- Upper half of a steered drive unit's gearbox; carries the unit from its slewing ring. 150 a year.
- Datum: steering axis, z from the ground.
- Below, at z 244: iron housing with M8 screws at (±72, 136), (±73, 36), (±50, -61), M5 at (±38, 163), 4 mm dowels at (±77, 4).
- Above, at z 277: ring gear with a 136 mm seat, 60.05 mm bore, six M8 on a 112 mm circle and a 4 mm dowel at (56, 0). Its teeth start at z 279.
- Inside: 38 mm pinion on the axis, up to z 270, put in from above; 150 mm wheel at (0, 90), its shaft up to z 270.
- Oil stands at z 254; filling and breathing needed.
- Wheel load 9.5 kN up, 2.8 kN sideways at the ground.
- Fixed stop pins meet its flanks 86 mm from the axis.
- Swing radius: 177 mm at most.

Height is the tight dimension: the wheel's shaft ends at z 270 and the ring gear sits at 277. A roof from 271 to 277 leaves 1 mm over the shaft and 6 mm of metal. A casting would need machining on nearly every face, so at 150 a year the case is milled from 6061-T6 flat bar.

Two round pockets overlap. One, 154 mm across, clears the wheel by 2 mm. The other, 136 mm, gives room for the six countersunk ring screws, which go in from inside. A 60 mm boss centres the ring gear, and a 42 mm hole passes the pinion.

The flanks are flat at ±86 mm for the stop pins. The far end is rounded to 173 mm, inside the swing limit.

M8 threads are 18 mm deep, as aluminium needs. The filler's lower edge sets the oil level at z 254, and the breather sits higher. The housing dowel holes are reamed together with the housing. The thin roof over the wheel pocket should be load-tested.

The part in build123d (millimetres):

```python
"""Gear case."""

from math import cos, radians, sin
from build123d import *

X, Y, Z = Vector(1, 0, 0), Vector(0, 1, 0), Vector(0, 0, 1)
PITCH = {3: 0.5, 4: 0.7, 5: 0.8, 6: 1, 8: 1.25, 10: 1.5, 12: 1.75, 16: 1.5, 24: 1.5, 25: 1.5}  # from M16 on, fine threads
CLEAR = {3: 3.4, 4: 4.5, 5: 5.5, 6: 6.6, 8: 9, 10: 11, 12: 13.5, 16: 17.5}
SIDES = (-1, 1)
SHAFT_Y = 90
SPLIT_Z, CASE_ROOF, CASE_TOP, CASE_HALF, CASE_REACH, CASE_BOSS, CASE_END_Y, CASE_END_R = 244, 271, 277, 86, 173, 60, 60, 150
CASE_POCKETS = [(0, 68), (SHAFT_Y, 77)]
CASE_BOLTS, CASE_DOWELS = [(s * x, y) for x, y in ((72, 136), (73, 36), (50, -61)) for s in (-1, 1)], [(-77, 4), (77, 4)]
END_BOLTS = [(side * 38, 163) for side in SIDES]
DOWEL = 4
SLEW_INNER_PCD = 112
PINION_HOLE = 42


def at(x, y, z, up=Z, along=None):
    """The place of a piece whose z axis points along up."""
    return Location(Plane((x, y, z), x_dir=along or (X if abs(up.X) < 0.9 else Y), z_dir=up))


def circle_of(count, diameter, start=0):
    return [(diameter / 2 * cos(radians(start + 360 * k / count)), diameter / 2 * sin(radians(start + 360 * k / count))) for k in range(count)]


def rod(d, spots, way, length, mode=Mode.ADD):
    with Locations(*[at(*spot, way) for spot in spots]):
        Cylinder(d / 2, length, align=(Align.CENTER, Align.CENTER, Align.MIN), mode=mode)


def drill(d, spots, way, depth):
    rod(d, spots, way, depth, Mode.SUBTRACT)


def tap_blind(d, spots, way, depth):
    drill(d, spots, way, depth)
    drill(round(d - PITCH[d], 1), spots, way, depth + 3 * PITCH[d])


def countersink(d, spots, way, depth):
    """Clearance holes for countersunk screws of size d."""
    drill(CLEAR[d], spots, way, depth)
    with Locations(*[at(*spot, way) for spot in spots]):
        Cone(1.12 * d, 0.12 * d, d, align=(Align.CENTER, Align.CENTER, Align.MIN), mode=Mode.SUBTRACT)


RING_SCREWS = circle_of(6, SLEW_INNER_PCD, 30)
RING_DOWEL = (SLEW_INNER_PCD / 2, 0)


def case_outline():
    with BuildSketch() as plan:
        Rectangle(2 * CASE_HALF, 400)
        Circle(CASE_REACH, mode=Mode.INTERSECT)
        with Locations((0, CASE_END_Y)):
            Circle(CASE_END_R, mode=Mode.INTERSECT)
    return plan.sketch.face()


def case_port(turn, z):
    """A place on the gear case's short end, square to it."""
    return Pos(0, CASE_END_Y, 0) * Rot(0, 0, turn) * at(0, -CASE_END_R, z, -Y)


FILLER, BREATHER = case_port(-8, 260), case_port(8, 265)

with BuildPart() as case:
    extrude(Pos(0, 0, SPLIT_Z) * case_outline(), amount=CASE_TOP - SPLIT_Z, dir=Z)
    rod(CASE_BOSS, [(0, 0, CASE_TOP)], Z, 8)
    for y, r in CASE_POCKETS:
        drill(2 * r, [(0, y, SPLIT_Z)], Z, CASE_ROOF - SPLIT_Z)
    drill(PINION_HOLE, [(0, 0, CASE_ROOF)], Z, 14)
    countersink(8, [(x, y, CASE_ROOF) for x, y in RING_SCREWS], Z, CASE_TOP - CASE_ROOF)
    drill(DOWEL, [(*RING_DOWEL, CASE_ROOF)], Z, CASE_TOP - CASE_ROOF)
    tap_blind(8, [(x, y, SPLIT_Z) for x, y in CASE_BOLTS], Z, 18)
    tap_blind(5, [(x, y, SPLIT_Z) for x, y in END_BOLTS], Z, 14)
    drill(DOWEL, [(x, y, SPLIT_Z) for x, y in CASE_DOWELS], Z, 12)
    for d, port in ((12, FILLER), (10, BREATHER)):
        drill(d, [port.position], -Plane(port).z_dir, 30)

result = case.part
```
